- Front end of a small servo motor: carries the motor on its machine, the fixed shaft bearing and one end of the stator. Datum: flange face, z = 0, rearward positive.
- Machine: flange 72 square, 92 over corners; pilot 60 j6, 3 high; four M6 screws on 75, at 45°, entered from behind with 11 mm washers.
- Bearing: 35 outside, 11 wide, front face at z = 4; held both ways.
- Stator: 71 across, coved at its corners, end face at z = 23; 60 bore, 2.5 deep. A 4 mm pin at (31, 16) stands 6 out of it.
- Four M4 tie screws at (15, 30.5) and every 90°, ending at z = 9.2.
- Winding: insulating ring 57 across, reaching to z = 15. Live coils from radius 21.7 outward end at z = 18.1 and need 3 mm to earth.
- Loads: 364 N radial and 90 N forward at the bearing, 6.5 N m.
- About 110 °C, splashed; 20,000 a year.

One piece has to hold pilot, bearing and stator on one axis, at a volume that pays for a die. I cast it in A380 and machine only what must run true. Flange, pilot and bearing seat are turned in one chucking; the joint face and four centring lands, 59.95 across, are turned from that pilot.

The bearing sits 0.02 mm tight in 34.98, against a shoulder at z = 15, with a 37 mm circlip groove in front. That holds cold only: at 110 °C the aluminium has grown 0.03 more than the steel ring, and the seat is about 0.01 loose. So the ring goes in with retaining compound, which keeps it from turning when warm.

The flange is 8 thick. Behind it the body keeps coves that clear each bolt's axis by 5.7, enough for the 11 mm washer. A recess in the front face leaves a 3 mm web between pilot and hub, and four 2.8 mm ribs stiffen it. The side walls are about 3 mm too, so web and walls cool evenly. The 8 mm ears and the tie bosses set last; the first castings must be checked there for pores.

The outer edge of the hub's rear end has a 2.4 chamfer. A square edge would stand under 2 mm from the coils. The tie threads are 15 deep, so the screws engage nearly 14.

The part in CadQuery (millimetres):

```python
"""Front shield."""

import math
import cadquery as cq

BODY, FLAT, COVE_R, EDGE_R = 71, 41, 6, 1.5  # the coves stand 5.7 from the bolts' axes: an M6 head and its washer ISO 7092 lie flat
DRAFT, CORE_DRAFT, CAST_R, STOCK, CORED_LEAD = 1, 2, 1, 0.5, 9
TIE_AT, BOSS_R = (15, 30.5), 3.8
REGISTER_D, REGISTER_H, REGISTER_PLAY, REGISTER_LEAD_IN, LAND_R = 60, 2.2, 0.05, 0.3, 5
DOWEL_AT = (31, 16)
DOWEL_BOSS_R = 3.6
DOWEL_D = 4
DOWEL_OUT = 6
PITCH = {2.5: 0.45, 3: 0.5, 4: 0.7, 5: 0.8}
LEAD_IN = 0.5
FLANGE, FLANGE_CORNERS, FLANGE_T, FLANGE_PARTING, EAR_BLEND = 72, 92, 8, 5, 2.5
PILOT_D, PILOT_H, BOLT_CIRCLE, BOLT_D = 60, 3, 75, 6.5
FRONT_LENGTH, SHIELD_BODY, FRONT_BAND = 23, 71.6, 1
ROOM_D, ROOM_DRAFT, ROOM_SPAN = 57.8, 1.5, 65.5
RECESS_D, FRONT_HUB_D, FRONT_HUB, FRONT_WEB = 54, 42, (0.5, 16.8), (2, 5)
FRONT_SHOULDER_D, RIB_T, RIB_H = 30, 2.8, 8
HUB_CHAMFER = 2.4  # it keeps the earthed hub 3 from the coils
TIE_THREAD = 15
FRONT_BEARING = (15, 35, 11, 21.4)
FRONT_BEARING_Z = 4
BORE_TIGHT = 0.02
BORE_RING = (37, 1.5, 1.6)  # DIN 472: groove, thickness, groove's width; the groove's spare width lies under the bearing
BAND_STEP = 0.4


def tan(degrees):
    return math.tan(math.radians(degrees))


def turned(point, degrees):
    a = math.radians(degrees)
    return (point[0] * math.cos(a) - point[1] * math.sin(a), point[0] * math.sin(a) + point[1] * math.cos(a))


TIES = [turned(TIE_AT, 90 * k) for k in range(4)]
FRONT_DOWEL = DOWEL_AT  # this part has the first pin's hole; the second pin is the rear shield's
LANDS = [turned((REGISTER_D / 2, 0), 45 + 90 * k) for k in range(4)]
BOLTS = [turned((BOLT_CIRCLE / 2, 0), 45 + 90 * k) for k in range(4)]


def half_section(*points):
    """A section through (radius, z) points, to revolve about Z; a third number rounds that corner."""
    corners = [p[:2] for p in points]
    section = cq.Sketch().polygon(corners + corners[:1])
    for x, y, radius in (p for p in points if len(p) > 2):
        section = section.reset().vertices(cq.selectors.NearestToPointSelector((x, y, 0))).fillet(radius)
    return cq.Workplane("XZ").placeSketch(section.reset())


def at(places, tool, z=0):
    """Copies of a tool at several places."""
    return cq.Workplane(obj=cq.Compound.makeCompound([tool.val().moved(cq.Location((x, y, z))) for x, y in places]))


def outline(across):
    """The body's section; a smaller one lies evenly inside the stack's."""
    inset = (BODY - across) / 2
    a, b = across / 2, FLAT / 2 - inset
    section = cq.Sketch().polygon([
        (a, -b), (a, b), (b, b), (b, a), (-b, a), (-b, b), (-a, b),
        (-a, -b), (-b, -b), (-b, -a), (b, -a), (b, -b), (a, -b),
    ])
    for side in (">X", "<X", ">Y", "<Y"):
        section = section.reset().vertices(side).fillet(EDGE_R)
    c = FLAT / 2 + 1
    inner = cq.selectors.BoxSelector((-c, -c, -1), (c, c, 1))
    return section.reset().vertices(inner).fillet(COVE_R + inset).reset()


def lofted(first, last, start, end):
    """A ruled body between two sections at the heights start and end."""
    return (
        cq.Workplane("XY", origin=(0, 0, start))
        .placeSketch(first, last.moved(cq.Location((0, 0, end - start))))
        .loft(ruled=True)
    )


def drafted(across, start, end, draft):
    """The body's section along a length that narrows by its draft."""
    return lofted(outline(across), outline(across - 2 * abs(end - start) * tan(draft)), start, end)


def room(across, mouth, floor, bosses):
    """The core of a casting: it follows the outside at an even wall, round bosses (places, radius, height of their top)."""
    core = drafted(across, mouth, floor, CORE_DRAFT).faces("<Z").edges().fillet(CAST_R)
    for places, r, top in bosses:
        core = core.cut(at(places, cone(r, top, floor)))
    return core


def cone(r, start, end, draft=CORE_DRAFT):
    """A cone on Z that has radius r at start and widens by its draft toward end."""
    return half_section((0, start), (r, start), (r + abs(end - start) * tan(draft), end), (0, end)).revolve()


def drill_depth(d, thread):
    return thread + 3 * PITCH[d]


def tapped(d, thread):
    """A blind tapped hole from z = 0 downward, with its tap drill and point."""
    r, depth = (d - PITCH[d]) / 2, drill_depth(d, thread)
    return half_section((0, 0), (d / 2, 0), (d / 2, -thread), (r, -thread), (r, -depth), (0, -depth - r * tan(20))).revolve()


def drilled(d, depth):
    """A blind hole from z = 0 downward, with its chamfer and the drill's point."""
    r = d / 2
    return half_section((0, 0), (r + 0.3, 0), (r, -0.3), (r, -depth), (0, -depth - r * tan(20))).revolve()


def lands(tip, face):
    """The stock of a shield's four centring lands, before its room is cored out."""
    return cone(REGISTER_D / 2 + 0.4, tip, face, 3).intersect(at(LANDS, cone(LAND_R + 1, tip, face)))


def flange(inset):
    """The flange's section, evenly inset."""
    return (
        cq.Sketch()
        .rect(FLANGE - 2 * inset, FLANGE - 2 * inset)
        .circle(FLANGE_CORNERS / 2 - inset, mode="i")
        .vertices()
        .fillet(1 - inset)
        .reset()
    )


def front_shield_casting():
    hub, seat = FRONT_HUB_D / 2, FRONT_BEARING[1] / 2 - 0.3
    top, floor = FRONT_LENGTH + STOCK, FRONT_BEARING_Z + FRONT_BEARING[2] - STOCK
    tip = top + REGISTER_H
    casting = lofted(flange(0), flange((FLANGE_PARTING + STOCK) * tan(2)), FLANGE_PARTING, -STOCK)
    casting = casting.union(lofted(flange(0), flange((FLANGE_T - FLANGE_PARTING) * tan(2)), FLANGE_PARTING, FLANGE_T))
    for across in ("XZ", "YZ"):  # the ears for the bolts slope out into the flats
        casting = casting.cut(
            cq.Workplane(across)
            .polyline([(FLAT / 2, FLANGE_T), (-FLAT / 2, FLANGE_T), (EAR_BLEND - FLAT / 2, FLANGE_PARTING), (FLAT / 2 - EAR_BLEND, FLANGE_PARTING)])
            .close()
            .extrude(FLANGE, both=True)
        )
    casting = casting.union(drafted(SHIELD_BODY, FLANGE_PARTING, FRONT_LENGTH - FRONT_BAND, DRAFT))
    casting = casting.union(drafted(BODY - BAND_STEP, FRONT_LENGTH - FRONT_BAND, top, 3))
    casting = casting.union(lands(tip, top))
    # pilot, and the recess between it and the hub
    casting = casting.union(half_section((0, 0), (PILOT_D / 2 + 0.6, 0), (PILOT_D / 2 + 0.3, -PILOT_H - STOCK), (0, -PILOT_H - STOCK)).revolve())
    casting = casting.cut(
        half_section((0, -4), (RECESS_D / 2 + 0.3, -4), (RECESS_D / 2 - 0.3, FRONT_WEB[0], CAST_R), (hub + 0.3, FRONT_WEB[0], CAST_R),
                     (hub, FRONT_HUB[0]), (0, FRONT_HUB[0])).revolve()
    )
    # room for the winding head, with the hub and four ribs in it
    casting = casting.cut(room(ROOM_SPAN, tip, FRONT_WEB[1], [(TIES, BOSS_R, tip), ([FRONT_DOWEL], DOWEL_BOSS_R, tip), (LANDS, LAND_R, tip)]))
    casting = casting.cut(
        half_section((0, tip), (ROOM_D / 2, tip), (ROOM_D / 2 - (tip - FRONT_WEB[1]) * tan(ROOM_DRAFT), FRONT_WEB[1], CAST_R), (0, FRONT_WEB[1])).revolve()
    )
    casting = casting.union(
        cq.Workplane("XY", origin=(0, 0, FRONT_WEB[1]))
        .polarArray((hub + ROOM_D / 2) / 2, 45, 360, 4)
        .rect(ROOM_D / 2 - hub + 2, RIB_T)
        .extrude(RIB_H, taper=3)
    )
    casting = casting.union(
        half_section((0, FRONT_WEB[1] - 1), (hub + 2, FRONT_WEB[1] - 1), (hub + 2, FRONT_WEB[1]), (hub, FRONT_WEB[1], CAST_R), (hub - 0.5, FRONT_HUB[1] - HUB_CHAMFER),
                     (hub - 0.5 - HUB_CHAMFER, FRONT_HUB[1]), (0, FRONT_HUB[1])).revolve()
    )
    # cored holes: bearing, tie screws, flange bolts
    casting = casting.cut(
        half_section((0, FRONT_HUB[0]), (seat, FRONT_HUB[0]), (seat - 0.5, floor, 0.6), (FRONT_SHOULDER_D / 2, floor),
                     (FRONT_SHOULDER_D / 2 - 0.3, FRONT_HUB[1]), (0, FRONT_HUB[1])).revolve()
    )
    casting = casting.cut(at(TIES, cone(1.25, top - CORED_LEAD, top)))
    return casting.cut(at(BOLTS, cone(BOLT_D / 2 - 0.6, FLANGE_T, -STOCK, 3)))


def register_cut(face, way):
    """What the lathe takes off a shield's joint face and its lands; way is the side on which the stack lies."""
    r, tip = (REGISTER_D - REGISTER_PLAY) / 2, face + way * REGISTER_H
    return half_section((0, tip), (r - REGISTER_LEAD_IN, tip), (r, tip - way * REGISTER_LEAD_IN), (r, face), (BODY, face), (BODY, tip + way), (0, tip + way)).revolve()


pilot, seat, floor = PILOT_D / 2, (FRONT_BEARING[1] - BORE_TIGHT) / 2, FRONT_BEARING_Z + FRONT_BEARING[2]
groove = FRONT_BEARING_Z - BORE_RING[1]
shield = front_shield_casting().cut(register_cut(FRONT_LENGTH, 1))
# flange face and pilot
shield = shield.cut(
    half_section((0, -5), (FLANGE_CORNERS, -5), (FLANGE_CORNERS, 0), (pilot, 0), (pilot, LEAD_IN - PILOT_H), (pilot - LEAD_IN, -PILOT_H), (0, -PILOT_H)).revolve()
)
# bearing seat and the groove of its ring
shield = shield.cut(
    half_section((0, FRONT_HUB[0]), (seat + LEAD_IN, FRONT_HUB[0]), (seat, FRONT_HUB[0] + LEAD_IN), (seat, groove), (BORE_RING[0] / 2, groove),
                 (BORE_RING[0] / 2, groove + BORE_RING[2]), (seat, groove + BORE_RING[2]), (seat, floor), (0, floor)).revolve()
)
shield = shield.cut(cq.Workplane("XY").pushPoints(BOLTS).circle(BOLT_D / 2).extrude(FLANGE_T))
shield = shield.cut(at(TIES, tapped(4, TIE_THREAD), FRONT_LENGTH))
shield = shield.cut(at([FRONT_DOWEL], drilled(DOWEL_D, DOWEL_OUT + 1), FRONT_LENGTH))

result = shield
```
